A robot joint is braked by a pin that springs up into the path of this wheel on the motor shaft. The wheel may slip on its seat, which softens the catch.

Datum: the shaft's axis and the shoulder below the wheel.
- It sits on a tolerance ring of 24.5 mm outside diameter that slips at 1.5 Nm.
- Axial room is 2.1 mm; above that turns a hub of 30 mm diameter.
- The pin's round head is 16 mm across, centred 39 mm from the axis. It rises from below into the wheel's plane.
- Three hexagonal spacers, 5 mm across flats, stand 39 mm from the axis through the same plane and must never be touched.
- The shaft turns at up to 3,030 rpm either way, and the pin may rise at full speed.
- The joint's gear is 101:1, and the joint may move 1° at most before it is held.
- Make 900 a year.

At the moment of the catch the wheel's own mass has to stop at once, while the shaft slips on. So the wheel should be light and springy: a narrow hub with four slim spokes, laser cut from 2 mm 42CrMo4, hardened, with the bore ground to 24.5 mm for a steady slip torque.

Four spokes let the shaft turn 90° at most before one meets the pin, which is 90 / 101 = 0.9° at the joint. They end 35.7 mm from the axis. The spacers' corners begin at 36.1, and the pin's head reaches in to 31, so the overlap is 4.7 mm.

Each spoke tapers from 6 to 3 mm, with 3 mm fillets at the root. Slipping at 1.5 Nm loads a tip with about 45 N, or 70 MPa at the root. A catch at full speed is far harsher: the wheel holds about 0.2 J, and one spoke alone would see well over 1,000 MPa. That needs hard steel and a test.

The 0.9° is the travel to the catch, not to rest. At full speed the motor's turning parts, roughly 120 kg mm², hold about 6 J. At 1.5 Nm that takes 6 / 1.5 = 4 rad of slip, or 2.3° more at the joint, and the arm's own swing adds to it. So a catch at full speed misses the 1°. The motor must brake the joint to rest before the pin rises, and the arm's safety distance must allow for the longer run when power fails at speed.

The model, in build123d:

```python
"""Large star wheel. Four light, spring-hard spokes: caught at full speed, one must take up the wheel's own energy (0.2 J) and spring back."""

from math import hypot
from types import SimpleNamespace as Sizes
from build123d import *

LARGE = Sizes(
    name="Large", r=58, wall=4, end=-64, ring=3, branch=59, rim=35, rim_slope=22,
    neck=12, neck_r=56, pilot_r=52, screw=4, seam_screws=10, seam_screw_length=10,
    cap_top=64.5, cap_slope=6, cap_rounds=(19, 7), cap_wall=2.5, cap_screw_r=52, cap_screws=(45, 135, 225, 315), cap_screw=3,
    gear_r=55, gear_face=-62, race_face=-50, gear_back=-28, spline_r=42.5, race_r=46, pitch_r=31.5,  # size 25 strain wave gear
    gear_bolt_r=51, gear_bolts=12, gear_bolt_length=35, out_bolt_r=38.5, out_bolts=16, out_web=7, out_bolt_length=16,
    shoulder=-24, web=10, motor_r=35, gap_r=21, stator=30, magnets=20, sleeve_r=43, sleeve_top=13, spigot=3,
    bearing=(25, 37, 7), bearing_split=14.4, front_bearing=-31, seal=(32, 4), shaft_bore=20, rotor_seat=30, tube=(18, 15),
    nose_seal=(22, 28, 4), tube_bearing=(17, 23, 4), brake_pin=5, brake_head=16, star_hub=15, spoke=(6, 3),
    post_r=39, board_r=45, motor_ring=(19, 23), output_ring=17.5, output_reader=13.5, lead_pitch=3, grip=(6.4, 9, 2), grip_angle=-12,
    bore_clip=(38.4, 3), shaft_clip=(23.9, 2.2), bush_bore=13.5, lip=(54.2, 56.8),
    plugs={"shaft": (31, -18), "branch": (31, -8), "motor": (30, 17), "brake": (-3, -14), "shaft data": (12, -22), "branch data": (30, 1), "wrist": (21, -15)})
STAR_T = 2
FRICTION_RING = 0.5
CUT = Mode.SUBTRACT


def star_seat(j):
    return j.bearing[0] / 2 - 0.75


def star_bore(j):
    return 2 * (star_seat(j) + FRICTION_RING)


j = LARGE
stock = 0

(root, tip), reach = j.spoke, j.post_r - 3.3
with BuildPart() as part:
    with BuildSketch() as star:
        Circle(j.star_hub)
        with PolarLocations(0, 4):
            Polygon((j.star_hub - 1, -root / 2), (reach - tip / 2, -tip / 2), (reach - tip / 2, tip / 2), (j.star_hub - 1, root / 2), align=None)
        with PolarLocations(reach - tip / 2, 4):
            Circle(tip / 2)
        fillet([v for v in star.vertices() if hypot(v.X, v.Y) < j.star_hub + 1], 3)
        Circle(star_bore(j) / 2 - stock, mode=CUT)
    extrude(amount=STAR_T)

result = part.part
```
